- Backbone of a guitar capo: it carries a string-pressing sleeve over the neck and the pivots of a jaw and a lever beside it.
- Datum: lever pivot, with "up" toward the jaw pivot, 29 mm above. Pins: 2.4 mm (lever), 1.6 mm (jaw). Both forks have a 5.15 mm gap.
- The lever's fork root comes within 3.4 mm of its pin's axis, and must pass round the frame's lower end.
- Sleeve: 50.8 mm long, bore 4.6 mm square, curved to 550 mm radius, hollow side toward the strings. Its middle is 42.0 mm sideways and 34.9 mm up, its free end sloping down by 20.8 degrees.
- A neck 52 mm wide sits centred under the sleeve.
- Load: 80 N outward on the sleeve, up to 5 mm beyond its middle.
- Sweat; in full view, so it must keep its looks; at most 26 g.
- 100,000 a year.

The sleeve and both pivots lie in one plane, so a single bent bar can join them. I use half-hard drawn C260 brass, 5 x 5 mm with 0.8 mm edges, bent, stress relieved and nickel plated. It runs in the forks with 0.15 mm of play and stretches the sleeve's bore by 0.4 mm.

The load acts about 44 mm from the back of the hook: 80 x 44 / 19.6 mm³ = 180 MPa, and some 15% more inside the bend, against a yield of about 360. A 4 mm bar would yield. A 6 mm bar would weigh 33 g; this one weighs 23 g.

The hook has a 13 mm radius on its middle line and turns 108 degrees, which clears the neck's edge. The arm then follows the 550 mm curve for 51.4 mm and ends just inside the sleeve.

The bar stops 2.2 mm below the lever pivot, so its corners turn at 3.2 mm, inside the fork's root. Both holes are drilled after bending, in one jig, which holds the 29 mm.

The part in FreeCAD (millimetres):

```python
"""Frame."""

import math

import FreeCAD as App
import Part
from FreeCAD import Vector

BAR_DEPTH, BAR_EDGE = 5, 0.8
BAR_WIDTH = 5
BAR_END_R = 0.3  # the sawn ends are only tumbled
FRAME_TAIL = 2.2
FRAME_SIDE = 31.3
HOOK_R, HOOK_ANGLE, ARM_R = 13, 108, 550
ARM_ANGLE = 5.35  # the arm ends just inside the sleeve
PIVOT_SPAN = 29
JAW_HOLE, RIVET_HOLE = 1.7, 2.5


def arc_point(center, radius, angle):
    a = math.radians(angle)
    return center + Vector(radius * math.cos(a), 0, radius * math.sin(a))


def arc(center, radius, start, sweep):
    return Part.Arc(
        arc_point(center, radius, start),
        arc_point(center, radius, start + sweep / 2),
        arc_point(center, radius, start + sweep),
    ).toShape()


hook_center = Vector(-HOOK_R, 0, FRAME_SIDE)
arm_center = arc_point(hook_center, HOOK_R - ARM_R, HOOK_ANGLE)


def bar_side(offset):
    """One long side of the bar, offset outwards from its middle line."""
    return [
        Part.makeLine(Vector(offset, 0, -FRAME_TAIL), Vector(offset, 0, FRAME_SIDE)),
        arc(hook_center, HOOK_R + offset, 0, HOOK_ANGLE),
        arc(arm_center, ARM_R + offset, HOOK_ANGLE, ARM_ANGLE),
    ]


half = BAR_DEPTH / 2
arm_end = Part.makeLine(
    arc_point(arm_center, ARM_R + half, HOOK_ANGLE + ARM_ANGLE),
    arc_point(arm_center, ARM_R - half, HOOK_ANGLE + ARM_ANGLE),
)
tail_end = Part.makeLine(Vector(-half, 0, -FRAME_TAIL), Vector(half, 0, -FRAME_TAIL))
outline = Part.Wire(bar_side(half) + [arm_end] + bar_side(-half)[::-1] + [tail_end])
profile = Part.Face(outline).translated(Vector(0, -BAR_WIDTH / 2, 0))
frame = profile.extrude(Vector(0, BAR_WIDTH, 0))

# only the edges along the bar are longer than its section
long_edges = [e for e in frame.Edges if e.Length > 2 * BAR_DEPTH]
frame = frame.makeFillet(BAR_EDGE, long_edges)

tail_face = min(frame.Faces, key=lambda f: f.CenterOfMass.z)
arm_face = min(frame.Faces, key=lambda f: f.CenterOfMass.x)
frame = frame.makeFillet(BAR_END_R, tail_face.Edges + arm_face.Edges)

holes = [
    Part.makeCylinder(d / 2, 2 * BAR_WIDTH, Vector(0, -BAR_WIDTH, z), Vector(0, 1, 0))
    for d, z in ((RIVET_HOLE, 0), (JAW_HOLE, PIVOT_SPAN))
]

result = frame.cut(holes)
Part.show(result)
```
